The main circuit board of a benchtop robot must come out from below, without opening the machine. This part closes the opening in the chassis and carries the board.

- Datum: the board's middle, seen from above, with y to the rear.
- Board: 170 × 110 mm, with six M3 holes at x = −80, 0 and 80 and y = ±50. Its underside must stand 5 mm above the chassis.
- Chassis: 6 mm aluminium, which may be tapped. The opening is 174 × 114 mm, and its rear side runs out through the chassis' edge.
- Room below the chassis: 5 mm, down to the surface that the robot stands on. Below the hatch this surface is cut away, from x = −105 to 105 and from y = −73 to the rear, so that board and hatch can be lowered through it.
- Loads: the board's own weight, and about 40 N when a plug is pushed in at the rear.
- Some 200 a year; opened only for service.

The surface is cut away below the hatch, but a hatch that reached down into the cut-away could catch its edge when the robot is set down or shifted. So it is thin and flat: a 3 mm aluminium sheet, 198 × 126 mm, which stays 2 mm above the surface. Laser cutting gives the outline without a tool.

It laps the chassis by 12 mm at the left, right and front. At the rear it ends level with the opening, because there is no chassis left to lap. Four M3 screws, 93 mm either side of the middle and 40 mm to front and rear, pass into the chassis. They are countersunk so that no head stands below the sheet.

Six 4.2 mm holes take self-clinching standoffs. These are 14 mm long: 3 through the hatch, 6 through the chassis opening and 5 above it. The board is screwed to them beforehand, so board and hatch go in and out as one. The standoff holes are reamed and the screw holes countersunk in a jig.

The part in CadQuery (millimetres):

```python
"""Main hatch."""

import cadquery as cq

SIDES = (-1, 1)
CLEAR = {2: 2.4, 2.5: 2.9, 3: 3.4, 4: 4.5, 5: 5.5, 6: 6.6}
STANDOFF_D = {3: 4.2, 4: 7.1}
MAIN_BOARD_SIZE = (170, 110)
MAIN_BOARD_HOLES = [(x, t * 50) for x in (-80, 0, 80) for t in SIDES]
HATCH_T = 3
HATCH_LAP = 14
MAIN_HATCH_Y = (-69, 57)
MAIN_HATCH_HOLES = [(s * (MAIN_BOARD_SIZE[0] / 2 + 8), t * 40) for s in SIDES for t in SIDES]


def countersunk(face, points, m):
    """For ISO 10642 heads."""
    return face.pushPoints(points).cskHole(CLEAR[m], 2 * 1.15 * m, 90)


board_size = MAIN_BOARD_SIZE
ys = MAIN_HATCH_Y
standoffs = MAIN_BOARD_HOLES
screw_holes = MAIN_HATCH_HOLES

plate = (
    cq.Workplane("XY", origin=(0, sum(ys) / 2, 0))
    .rect(board_size[0] + 2 * HATCH_LAP, ys[1] - ys[0])
    .extrude(HATCH_T)
    .edges("|Z")
    .fillet(4)
)
plate = (
    plate.faces("<Z")
    .workplane(origin=(0, 0, 0))
    .pushPoints(standoffs)
    .hole(STANDOFF_D[3])
)
plate = countersunk(plate.faces("<Z").workplane(origin=(0, 0, 0)), screw_holes, 3)

result = plate
```
